A palletizing arm turns on a fixed foot. I need the hub that fastens its first reducer's output to that foot, a job where slip or loosening is not acceptable.

The reducer's output face is the datum. It has a 156 mm pilot bore and twelve M10 threads on a 178 mm circle. The foot's recess is 202 mm across, with its floor 27 mm below the datum and its rim 3 mm below. Twelve M10 screws come up through that floor, also on 178 mm, midway between the others and reaching 20 mm in. A 6 mm dowel, 79 mm from the axis and 7.5° from one of the reducer's threads, sets the angle.

On the axis a wire tube with a 40 mm end and a 34 mm bore must be held fast in the hub. A 68 × 7 mm shaft seal round the reducer's shaft keeps grease in, and the pilot must seal too. Each screw is set to 25 kN. Service peaks at 2,230 N m about the axis, and an emergency stop by the brakes tilts the joint with 4,500 N m, or twists it about the axis with as much. 300 a year.

I turn it from 7075-T6 bar. Under an M10 head, 25 kN presses on about 106 mm², or 236 MPa. That is close to the yield of 6061, and 7075 has ample margin.

The hub stands on the recess floor with its flat face, and friction does the work. Twelve screws clamp with 300 kN; at a friction of 0.15 and 89 mm radius, bare faces would hold 4,000 N m. This covers the service peak of 2,230, but an emergency stop about the axis asks 4,500: bare faces miss that by 500 N m and can slip. So I have both flat faces, toward the foot and toward the reducer, plated with nickel that carries diamond grains. The grains bite into the metal opposite; I count on a friction of 0.3, which holds 300 × 0.3 × 89 = 8,000 N m with the screws still at 25 kN. All other surfaces are masked, and the layer isn't baked hard, as that heat would soften the 7075. The faces go together free of grease and paint. The tilting stop takes 4 × 4,500 / (12 × 0.178) = 8.4 kN off the worst screw, so the face stays closed.

Both sets of screws share the 178 mm circle, alternating. Those into the reducer sit in counterbores 12 mm deep, so their heads stay 2 mm clear of the floor. The others find threads through the full 27 mm.

A spigot 6.5 mm high enters the pilot with an O-ring groove. Inside it are the seal's seat and a 40.1 mm bore in which the wire tube is bonded.

The model, in build123d:

```python
"""Base hub. Twelve M10 at 25 kN each clamp its face to the foot. A stop by the brakes, 4500 N m, takes 8.4 kN off the worst of them, and friction holds 8000 N m about the axis. There the same stop asks 4500 and bare faces would hold 4000, so both flat faces are plated with nickel and diamond grains."""

from dataclasses import dataclass
from build123d import *

GAP = 3
RUNNING_LEDGE = 2
FOOT_D = 220
FOOT_PCD = 178
HUB_DOWEL, HUB_DOWEL_R, HUB_DOWEL_ANGLE = (6, 16), 79, 7.5  # it clocks J1's hub in the foot
WRIST_STUB_D = 110
SLIP_PCD = 30


@dataclass(frozen=True)
class Board:
    name: str
    d: float
    hole: float
    screw_r: float
    tracks: tuple  # radii at which the output and the motor encoder are read
    rings: tuple  # outer diameters of their magnetic rings
    lead_r: tuple  # radii of the motor and the brake socket
    mouths: tuple  # x of the sockets that face the wire tube, and of those that face outward
    sides: tuple  # y of the power and of the bus sockets
    power: tuple  # socket with its plug: length, width, height
    bus: tuple
    motor: tuple  # the motor's plug
    cables: tuple  # thickness of the minus lead, the bus cable, the wrists' plus lead and the main axes' plus lead
    lanes: tuple  # y at which they leave their plugs
    power_pins: tuple  # count, pitch, pad, hole
    bus_pitch: float
    motor_pins: tuple  # pitch, pad, hole
    plate: tuple  # the heat plate under the board: diameter, bore
    post: tuple  # its posts: radius, thickness, width, thread
    tie_w: float


ARM_BOARD = Board("Arm", 136, 42, 61, (27, 42), (66, 96), (59.5, 62), (-24, 58), (6.2, -13.6), (34, 27, 13), (20, 12, 13), (33, 11, 14),
                  (7, 5, 4.4, 7), (1.4, -10, -4.8, 8.9), (3, 9, 7, 4.4), 3, (10.5, 7.6, 5), (142, 49), (61.5, 12, 30, 5), 4.8)
WRIST_BOARD = Board("Wrist", 84, 22, 37, (16.5, 26), (40, 60), (34, 37), (-16, 35), (4.8, -6.4), (22, 14, 8), (12, 8, 8), (18, 6, 10),
                    (4.4, 5, 4.4), (0.5, -4.9, 5.2), (2, 7, 4.4, 2.8), 2, (5.5, 3.4, 1.8), (88, 29), (35, 7, 16, 4), 2.5)
HEAT_PLATE_T = 6
BOARD_WASHER = (3.2, 7, 0.5)
HEAD = (8, 6, 7)
HEAD_GAP = 0.5
PILOT_L = 6.5
SEAL_W = 7
CORD = 2
BRAKE_HUB_L = 14
SET_SCREW = 3


@dataclass(frozen=True)
class Joint:
    name: str
    gear: int  # size of the strain-wave reducer
    ratio: int
    ring: tuple  # its fixed ring: diameter, width
    spline: tuple  # its output: diameter, length before the ring
    wave: tuple  # its wave generator: diameter, width
    pilot_d: float
    ring_screws: tuple  # circle, count, thread, length
    hub_screws: tuple
    port_screws: tuple  # radial, into the hub: distance from the rim, places round it, thread, tapped depth
    dowels: tuple  # radial too: diameter, length in the hub, angles; they are uneven, so that a link goes on one way only
    hub: tuple  # diameter, length inside the next link, diameter of its dish
    flange_t: float
    case_d: float
    motor: tuple  # stator diameter, stator bore, stack, end winding, lead
    bearing: tuple
    seals: tuple  # outer diameters, in the hub and in the motor case
    shaft_bore: float
    tube: tuple  # diameter, wall
    tube_bearing: tuple
    brake: tuple  # diameter, width, screw circle
    thread: float  # of the small screws
    dust_d: float  # that of the narrowest rim which carries the foam ring
    board: Board
    relief: float = 0  # the housing's mouth is so much wider than the ring, for the heads of the ring screws

    back = property(lambda s: s.spline[1] + s.ring[1])
    seat = property(lambda s: s.back + s.flange_t)
    seat_back = property(lambda s: s.seat + 2.5 * s.ring_screws[2] + 6)
    floor = property(lambda s: s.back + 4 + s.bearing[2])
    stack_z = property(lambda s: s.floor + 2 + s.motor[3])
    shield_z = property(lambda s: s.stack_z + s.motor[2] + s.motor[3] + 2)
    case_end = property(lambda s: s.shield_z + 4)
    brake_z = property(lambda s: s.case_end + s.bearing[2])
    shaft_end = property(lambda s: s.brake_z + s.brake[1] + 7)
    track_z = property(lambda s: s.shaft_end + 5)
    tube_end = property(lambda s: s.track_z + 2 * SET_SCREW)
    board_z = property(lambda s: s.track_z + HEAD_GAP + HEAD[2])
    plate_z = property(lambda s: s.board_z - BOARD_WASHER[2] - HEAT_PLATE_T)
    clip_z = property(lambda s: s.brake_z + BRAKE_HUB_L)
    hub_face = property(lambda s: -GAP - s.hub[1])
    nose_d = property(lambda s: s.bearing[0] - 5)
    land_d = property(lambda s: s.bearing[0] - 2)
    rotor_seat = property(lambda s: s.bearing[0] + 4)
    lead_way = property(lambda s: s.motor[4] + 1.5)
    dust_bore = property(lambda s: s.hub[0] + 6)
    running_d = property(lambda s: s.ring[0] + s.relief + 2 * RUNNING_LEDGE)


LARGE = Joint("Large", 58, 121, (240, 42), (195, 33), (146, 26), 156, (226, 16, 8, 65), (178, 12, 10, 30), (11.5, 12, 8, 20), (12, 16, (45, 135, 225, 345)), (202, 24, 144), 8, 180,
              (160, 100, 34, 8, 7), (60, 78, 10), (68, 72), 44, (42, 4), (40, 50, 6), (110, 26, 98), 4, FOOT_D, ARM_BOARD)
SMALL = Joint("Small", 25, 121, (110, 21), (85, 16), (62, 14), 68, (102, 12, 4, 35), (77, 16, 4, 20), (8, 8, 5, 13), (6, 10, (0, 90, 180, 315)), (90, 16, 50), 6, 90,
              (76, 48, 24, 6, 2.5), (35, 47, 7), (42, 45), 22, (21, 2.5), (20, 27, 4), (62, 24, 54), 3, WRIST_STUB_D, WRIST_BOARD)
DISH_Z = -11
TUBE_Z = -9
SLIP = 0.05
BOND = 0.1
CAST_SLIP = 0.12
THREADS = {3: (0.5, 3.4, 5.5, 6, 2.5), 4: (0.7, 4.5, 7, 8, 3), 5: (0.8, 5.5, 8.5, 10, 4), 6: (1, 6.6, 10, 11, 5), 8: (1.25, 9, 13, 14, 6),
           10: (1.5, 11, 16, 17, 8), 12: (1.75, 13.5, 18, 20, 10), 16: (2, 17.5, 24, 26, 14), 20: (2.5, 22, 30, 33, 17)}
CUT = Mode.SUBTRACT


def section(points, plane=Plane.XZ):
    """A sketch of the closed outline through points: (u, v), or (u, v, radius) at a rounded corner."""
    with BuildSketch(plane) as sketch:
        Polygon(*[p[:2] for p in points], align=None)
        for u, v, radius in [p for p in points if len(p) == 3]:
            fillet(sketch.vertices().sort_by_distance((u, v, 0))[0], radius)
    return sketch.sketch


def circle(pcd, count, z, way=1, start=0):
    """Places on a bolt circle; their z points up (way 1) or down (way -1)."""
    return [Rot(0, 0, start + 360 * k / count) * Pos(pcd / 2, 0, z) * Rot(0 if way > 0 else 180, 0, 0) for k in range(count)]


@dataclass
class Holes:
    """Like holes, each entering at a place whose z points out of the work."""
    places: list
    d: float
    depth: float
    tapped: bool = False
    blind: bool = False
    reamed: bool = False
    sink: float = 0  # countersink, across
    well: tuple = ()  # counterbore: diameter, depth
    fine: float = 0  # pitch of a fine thread

    pitch = property(lambda h: h.fine or THREADS[h.d][0])
    drill_d = property(lambda h: round(h.d - h.pitch + 0.01, 1) if h.tapped else h.d)
    drill_depth = property(lambda h: h.depth + 3 * h.pitch if h.tapped and h.blind else h.depth)
    seats = property(lambda h: [p * Pos(0, 0, -h.well[1] if h.well else (2.24 * h.screw - h.sink) / 2 if h.sink else 0) for p in h.places])
    screw = property(lambda h: max(d for d in THREADS if d < h.d))  # the thread that passes a clearance hole

    def outline(self):
        r, core = self.d / 2, self.drill_d / 2
        mouth = [(self.well[0] / 2, 0.3), (self.well[0] / 2, -self.well[1]), (r, -self.well[1])] if self.well else [(self.sink / 2 + 0.3, 0.3), (r, r - self.sink / 2)] if self.sink else [(r, 0.3)]
        pilot = [(core, -self.depth), (core, -self.drill_depth)] if self.tapped and self.blind else []
        return [(0, 0.3), *mouth, (r, -self.depth), *pilot, (0, -self.drill_depth - 0.6 * core * self.blind)]


def tapped(places, thread, depth, blind=True):
    return Holes(places, thread, depth, tapped=True, blind=blind)


def passed(places, thread, depth, sunk=None, well=0):
    """Clearance holes; sunk: a countersunk head lies so far below the face; well: depth of a counterbore."""
    return Holes(places, THREADS[thread][1], depth, sink=0 if sunk is None else 2.24 * thread + 2 * sunk, well=(THREADS[thread][3], well) if well else ())


def drill(*patterns):
    """Cuts the holes into the piece that is being built."""
    for holes in patterns:
        with BuildPart(mode=Mode.PRIVATE) as tool:
            revolve(section(holes.outline()), Axis.Z)
        with Locations(*holes.places):
            add(tool.part, mode=CUT)


def turned(outline, *patterns):
    """A round piece from its half section and its holes."""
    with BuildPart() as piece:
        revolve(section(outline), Axis.Z)
        drill(*patterns)
    return piece.part


def groove(seat_d, z, play=SLIP):
    """Points of an O-ring groove from z upward in a spigot: the cord is squeezed by a quarter."""
    r = seat_d / 2
    return [(r - play / 2, z), (r - 0.75 * CORD, z), (r - 0.75 * CORD, z + 1.35 * CORD), (r - play / 2, z + 1.35 * CORD)]


def hub_places(s, z):
    """They fall between the radial screws."""
    pcd, count, _, _ = s.hub_screws
    return circle(pcd, count, z, -1, 180 / s.port_screws[1] - 180 / count)


def hub_outline(s, collar=True):
    """The collar stops it on a link's rim; J1's hub has none, and stands on its face."""
    r, dish, pilot, seal, tube, face = (s.hub[0] - CAST_SLIP) / 2, s.hub[2] / 2, (s.pilot_d - SLIP) / 2, s.seals[0] / 2, (s.tube_bearing[0] + BOND) / 2, s.hub_face
    way, stop = s.tube[0] / 2 - s.tube[1], s.hub[0] / 2 + 2.5
    top = [(r, -GAP), (stop, -GAP), (stop, 0)] if collar else [(r, -0.5), (r - 0.5, 0)]
    return [(way + 1, DISH_Z), (dish, DISH_Z, 3), (dish, face + 0.5), (dish + 0.5, face), (r - 1, face), (r, face + 1), *top, (pilot, 0),
            *groove(s.pilot_d, 1.8), (pilot, PILOT_L - 0.7), (pilot - 0.7, PILOT_L), (seal + 0.5, PILOT_L), (seal, PILOT_L - 0.5), (seal, PILOT_L - SEAL_W),
            (tube + 0.5, PILOT_L - SEAL_W), (tube, PILOT_L - SEAL_W - 0.5), (tube, TUBE_Z), (way, TUBE_Z), (way, DISH_Z + 1)]


def slip_places(z, way=-1):
    """The three screws of a slip ring."""
    return circle(SLIP_PCD, 3, z, way)


def hub_holes(s):
    """Those along the axis. The small hub's dish takes a slip ring."""
    d = s.hub_screws[2]
    return [passed(hub_places(s, s.hub_face), d, -s.hub_face, well=d + 2), *[tapped(slip_places(DISH_Z), 3, 7)] * (s is SMALL)]


def foot_screw_places(z):
    """Midway between the hub's own screws."""
    count = LARGE.hub_screws[1]
    return circle(FOOT_PCD, count, z, -1, 180 / count)


def hub_dowel_place(z, way):
    return circle(2 * HUB_DOWEL_R, 1, z, way, HUB_DOWEL_ANGLE)


def base_hub_holes():
    face, (d, length) = LARGE.hub_face, HUB_DOWEL
    return [*hub_holes(LARGE), tapped(foot_screw_places(face), 10, -face, blind=False), Holes(hub_dowel_place(face, -1), d, length / 2, blind=True, reamed=True)]


result = turned(hub_outline(LARGE, collar=False), *base_hub_holes())
```
